Gratings fly off the coconut grater's head in all directions. This part catches them and delivers them to a bowl below. Measure forward from the front face of the steel mounting plate, and outward from the horizontal spindle axis.

- The plate reaches 134 mm out and has M6 fixings 96 mm either side, 72 above and 48 below the axis. The stand's frame is 3 mm behind its front face.
- The spindle is 32 mm in diameter. A rubber disc 60 mm across turns with it, 7.5 to 10.5 mm forward, to cover the gap around the spindle and throw juice back into the part.
- The head is 69 mm across its teeth and occupies 24 to 108 mm forward. A hand holding a shell on it sweeps out to 140 mm.
- The bowl's opening starts 45 mm forward and ends at 520, about 340 mm below the axis.

It touches food, gets wet and is wiped clean. The maker won't pay for an injection mould at 1,500 a year.

A deep round dish on its side encloses the head and leaves the front open for the hands. I vacuum-form it in polypropylene, which suits food and wiping and needs only a simple raised tool.

The floor is 342 mm across, so the hand clears the wall by almost 30 mm. The 8 degree draft that releases the dish also tilts its lower wall towards the bowl. The depth is 189 mm: the rim stands well ahead of the head and over the bowl's opening. It is 438 mm across and rolled over to stiffen the edge, with the lip trimmed.

The sheet is 5 mm. Drawn to a little over twice its area, it averages 2.2 mm, but the floor touches the tool first and stays nearly full thickness where the screws clamp.

A recess 2 mm deep and 138 mm in radius takes the mounting plate, and the floor around it stays 1 mm off the frame. The spindle hole is 38 mm, 3 mm clear all round, and the screw holes are 6.6.

The part in CadQuery (millimetres):

```python
"""Basin: z runs forward from the back of its floor, 2 mm behind the plate's front face, and y runs up from the spindle's axis."""

import cadquery as cq
from math import copysign, radians, tan

BASIN_WALL, BASIN_DEPTH, RIM_R, RIM_BEAD, FLOOR_R, CORNER_R, WALL_DRAFT = 2.2, 189, 219, 6, 171, 18, 8
RECESS_R, RECESS, STEP_Z, STEP, FLARE_Z, LIP = 138, 2, 131, 2, 168, 10
SPINDLE_HOLE, SCREW_HOLE, SCREW_PITCH, SCREW_RISE = 38, 6.6, (192, 120), 12
SCREW_HOLES = [(x * SCREW_PITCH[0] / 2, y * SCREW_PITCH[1] / 2 + SCREW_RISE) for x in (-1, 1) for y in (-1, 1)]


def left(direction):
    """Unit normal to the left of a direction in the section."""
    return cq.Vector(-direction.y, direction.x).normalized()


def bend(before, corner, after, radius, offset):
    """Start, middle and end of a corner's arc, moved to the left by the offset."""
    u, v = (corner - before).normalized(), (after - corner).normalized()
    setback = radius * tan(u.getAngle(v) / 2)
    side = copysign(radius, u.cross(v).z)
    middle = (left(u) + left(v)).normalized()
    start, end = corner - u * setback, corner + v * setback
    centre = start + left(u) * side
    return start + left(u) * offset, centre + middle * (offset - side), end + left(v) * offset


def basin_section():
    """Half the section: recessed floor, stepped wall, flare and a rim that is rolled open."""
    def wall(z):
        return FLOOR_R + z * tan(radians(WALL_DRAFT))
    crown, skirt, bead = BASIN_DEPTH - BASIN_WALL, RIM_R - BASIN_WALL, RIM_BEAD - BASIN_WALL
    corners = [((RECESS_R, RECESS), 6), ((RECESS_R + 3 * RECESS, 0), 6), ((FLOOR_R, 0), CORNER_R),
               ((wall(STEP_Z), STEP_Z), 4), ((wall(STEP_Z) + STEP, STEP_Z + 2 * STEP), 4),
               ((wall(FLARE_Z) + STEP, FLARE_Z), 25), ((skirt - RIM_BEAD - 1, crown), bead), ((skirt - 1, crown), bead)]
    points = [cq.Vector(*p) for p in [(0, RECESS), *[p for p, _ in corners], (skirt, BASIN_DEPTH - LIP - 1)]]
    radii = [r for _, r in corners]

    def bends(offset):
        return [bend(*points[i:i + 3], r, offset) for i, r in enumerate(radii)]

    section = cq.Workplane("XZ").moveTo(0, RECESS)
    for start, middle, end in bends(0):
        section = section.lineTo(start.x, start.y).threePointArc(middle.toTuple()[:2], end.toTuple()[:2])
    tip = points[-1] + left(points[-1] - points[-2]) * BASIN_WALL
    section = section.lineTo(points[-1].x, points[-1].y).lineTo(tip.x, tip.y)
    for start, middle, end in reversed(bends(BASIN_WALL)):
        section = section.lineTo(end.x, end.y).threePointArc(middle.toTuple()[:2], start.toTuple()[:2])
    return section.lineTo(0, RECESS + BASIN_WALL).close()


# trimmed lip
trim = (
    cq.Workplane("XY", origin=(0, 0, BASIN_DEPTH - 2 * LIP))
    .circle(RIM_R + RIM_BEAD * 2)
    .circle(RIM_R - RIM_BEAD)
    .extrude(LIP)
)

basin = (
    basin_section()
    .revolve(360, (0, 0), (0, 1))
    .cut(trim)
    .copyWorkplane(cq.Workplane("XY", origin=(0, 0, BASIN_DEPTH)))
    .pushPoints([(0, 0)])
    .hole(SPINDLE_HOLE)
    .pushPoints(SCREW_HOLES)
    .hole(SCREW_HOLE)
)

result = basin
```
